Please design the door under a floor robot's battery. Datum: the battery pocket's centre on the robot's underside; x rearward, y right, z up into the robot.

The floor is 3 mm thick. Its recess for the door is 2 mm deep and 43.5 mm (x) by 88.5 mm (y), with ears round two pilot holes for 2.6 mm screws at x −25.5, y ±24. At the rear, two windows at y ±12, each 10.8 mm wide, end at a floor edge at x 22.6. Above that edge there is room up to z 6 and x 25.6.

The pocket above the door opens 39 mm (x) by 82 mm (y). The pack is 70 mm long in y, centred at y −2.5, and weighs 2 N. It rests on the door at z 2, under a foam pad. Its plug and lead need the space beyond y 35. A label, 28 by 56 mm and 0.2 mm thick, must not stand out below.

60,000 a year; opened only by a repairer.

The door carries the pack, keeps it off its plug and lies flush with the underside. A 2 mm ABS plate, 43 by 88 mm, fills the recess with 0.25 mm of room all round. Moulding gives it ribs and hooks in one piece.

Two hooks, 10 mm wide, reach 2 mm over the rear floor edge with 0.15 mm of room above the floor. They hold the rear, so two screws in the front ears are enough. The screw heads sit in 0.8 mm counterbores and stand out of them by about 1.4 mm.

Two cross ribs stand 0.5 mm off the pack's ends and rise 6 mm above the plate. They stop the pack from sliding towards its plug; the nearer rib ends at y 34.6. Their roots have a 0.5 mm radius.

Outside, a seat 0.3 mm deep takes the 0.2 mm label below the surface. The notch in the front edge is a step 1 mm deep with no undercut, so it gives a fingertip nothing to pull on. With the screws out, the repairer holds a hand under the door and turns the robot upright: the pack's 2 N swings the front edge down.

CAD program (build123d, mm):

```python
"""Battery door. The brief's datum lies at x -69, y 0, z 10 here; the axes point the same way."""

from math import atan2, cos, radians, tan
from build123d import *

DRAFT = 0.6
WALL = 3
CLEAR = 3.2
ROOT_R = 0.5
SIDES = (-1, 1)  # left, right
FLOOR_Z = 10
FLOOR_TOP = FLOOR_Z + WALL
BATTERY_X = -69
BATTERY_L = 70
BATTERY_Y = -2.5  # the pack stands clear of its socket
POCKET_L = 82
POCKET_W = 39
DOOR_SCREWS = [(-94.5, s * 24) for s in SIDES]
DOOR_HOOK_X, DOOR_HOOK_Y, DOOR_HOOK_W = -46.4, 12, 10  # the floor's edge that the door hooks over


def outline(corners, grow=0.0):
    """A face through corners (x, y) or (x, y, radius), grown outward by so much."""
    corners = [(*c, 0)[:3] for c in corners]
    if sum(a[0] * b[1] - b[0] * a[1] for a, b in zip(corners, corners[1:] + corners[:1])) < 0:
        corners.reverse()
    ends = []
    for k, (x, y, r) in enumerate(corners):
        here = Vector(x, y)
        come = (here - Vector(*corners[k - 1][:2])).normalized()
        go = (Vector(*corners[(k + 1) % len(corners)][:2]) - here).normalized()
        turn = atan2(come.cross(go).Z, come.dot(go))
        out = Vector((come + go).Y, -(come + go).X).normalized()
        here += out * (grow / cos(turn / 2))
        way = 1 if turn > 0 else -1
        r = max(r + way * grow, 0) if r else 0
        reach = r * tan(abs(turn) / 2)
        ends.append((here - come * reach, here - out * (way * r * (1 / cos(turn / 2) - 1)), here + go * reach))
    edges = []
    for (a, middle, b), following in zip(ends, ends[1:] + ends[:1]):
        if (a - b).length > 1e-6:
            edges.append(Edge.make_three_point_arc(a, middle, b))
        if (b - following[0]).length > 1e-6:
            edges.append(Edge.make_line(b, following[0]))
    return Face(Wire(edges))


def both_sides(half):
    """Corners on the right, then their mirror images on the left."""
    return [*half, *((c[0], -c[1], *c[2:]) for c in reversed(half))]


def rect(x0, x1, y0, y1, r=0, grow=0.0):
    return outline([(x0, y0, r), (x1, y0, r), (x1, y1, r), (x0, y1, r)], grow)


def prism(face, z0, z1, draft=DRAFT):
    """The face at z0, narrowing by the draft on its way up or down to z1."""
    face = face if face.normal_at().Z > 0 else -face
    way = (0, 0, abs(z1 - z0))
    solid = Solid.extrude_taper(face, way, draft) if draft else Solid.extrude(face, way)
    return Pos(0, 0, z0) * (solid if z1 > z0 else solid.mirror(Plane.XY))


def block(x0, x1, y0, y1, z0, z1, r=0, draft=DRAFT):
    return prism(rect(*sorted((x0, x1)), *sorted((y0, y1)), r), z0, z1, draft)


def brick(x0, x1, y0, y1, z0, z1, r=0):
    return block(x0, x1, y0, y1, z0, z1, r, 0)


def post(x, y, z0, z1, d, draft=DRAFT):
    """A round boss or hole, d across at z0."""
    plane, height = Plane((x, y, z0), (1, 0, 0), (0, 0, 1 if z1 > z0 else -1)), abs(z1 - z0)
    if not draft:
        return Solid.make_cylinder(d / 2, height, plane)
    return Solid.make_cone(d / 2, d / 2 - height * tan(radians(draft)), height, plane)


def pin(x, y, z0, z1, d):
    return post(x, y, z0, z1, d, 0)


def across(face, y0, y1, draft=0):
    """A side view (x, z), drawn out from y0 to y1."""
    return Plane.XZ * prism(face, -y0, -y1, draft)


def paired(shapes):
    """Features on the right, with their mirror images."""
    return [*shapes, *(s.mirror(Plane.XZ) for s in shapes)]


def edges_within(shape, x=(-999, 999), y=(-999, 999), z=(-999, 999)):
    """The shape's edges that lie wholly between those limits; one number stands for a level."""
    (x0, x1), (y0, y1), (z0, z1) = (v if isinstance(v, tuple) else (v - 0.01, v + 0.01) for v in (x, y, z))
    inside = lambda p: x0 <= p.X <= x1 and y0 <= p.Y <= y1 and z0 <= p.Z <= z1
    return shape.edges().filter_by(lambda edge: all(inside(edge @ t) for t in (0, 0.3, 0.7, 1)))


def corners_of(solid, edges, hollow):
    """Those of the edges that are sharp inside corners of the solid, or else its sharp outside ones."""
    normals = {edge: [] for edge in edges}
    for face in solid.faces():
        for edge in face.edges():
            if edge in normals:
                normals[edge].append(face.normal_at(edge @ 0.5))
    sharp = [(edge, n[0] - n[1]) for edge, n in normals.items() if len(n) == 2 and n[0].get_angle(n[1]) > 30]
    return [edge for edge, step in sharp if solid.is_inside(edge @ 0.5 + step * 0.05) == hollow]


def inside_corners(builder, **limits):
    solid = builder.part.solid()
    return corners_of(solid, edges_within(solid, **limits), True)


def door_outline(grow=0.0):
    x0, x1, y = BATTERY_X - POCKET_W / 2 - 2, BATTERY_X + POCKET_W / 2 + 2, POCKET_L / 2 + 3
    ear_x, ear_y = DOOR_SCREWS[1]
    return outline(
        both_sides([(x0, ear_y - 4.5), (ear_x - 4.3, ear_y - 4.5, 4), (ear_x - 4.3, ear_y + 4.5, 4), (x0, ear_y + 4.5), (x0, y, 1.5), (x1, y, 1.5)]),
        grow
    )


DOOR_RIB_Y, DOOR_RIB_T, DOOR_RIB_TOP = BATTERY_L / 2 + 0.5, 1.6, FLOOR_Z + 8

with BuildPart() as door:
    extrude(Pos(0, 0, FLOOR_Z) * door_outline(), amount=2)
    # Ribs that locate the pack, and the hooks that carry the rear edge
    add([
        block(
            BATTERY_X - POCKET_W / 2 + 2, BATTERY_X + POCKET_W / 2 - 2, BATTERY_Y + s * DOOR_RIB_Y,
            BATTERY_Y + s * (DOOR_RIB_Y + DOOR_RIB_T), FLOOR_Z + 1.5, DOOR_RIB_TOP
        )
        for s in SIDES
    ])
    fillet(inside_corners(door, z=FLOOR_Z + 2), ROOT_R)
    x, z, half = DOOR_HOOK_X, FLOOR_TOP + 0.15, DOOR_HOOK_W / 2
    hook = outline([
        (x - 2.6, FLOOR_Z), (x - 0.4, FLOOR_Z), (x - 0.3, z), (x + 2, z), (x + 1.6, z + 1.6), (x - 2, z + 1.6), (x - 2.6, FLOOR_Z + 2)
    ])
    add(paired([across(hook, DOOR_HOOK_Y - half, DOOR_HOOK_Y + half)]))
    add([pin(x, y, 9, 13, CLEAR) for x, y in DOOR_SCREWS] + [pin(x, y, 9, FLOOR_Z + 0.8, 6) for x, y in DOOR_SCREWS], mode=Mode.SUBTRACT)
    # Finger notch, and the seat of the rating label
    add([
        pin(BATTERY_X - POCKET_W / 2 - 7, 0, 9, FLOOR_Z + 1, 17), brick(BATTERY_X - 15.5, BATTERY_X + 13.5, -28.5, 28.5, 9, FLOOR_Z + 0.3, 2)
    ], mode=Mode.SUBTRACT)

result = door.part
```
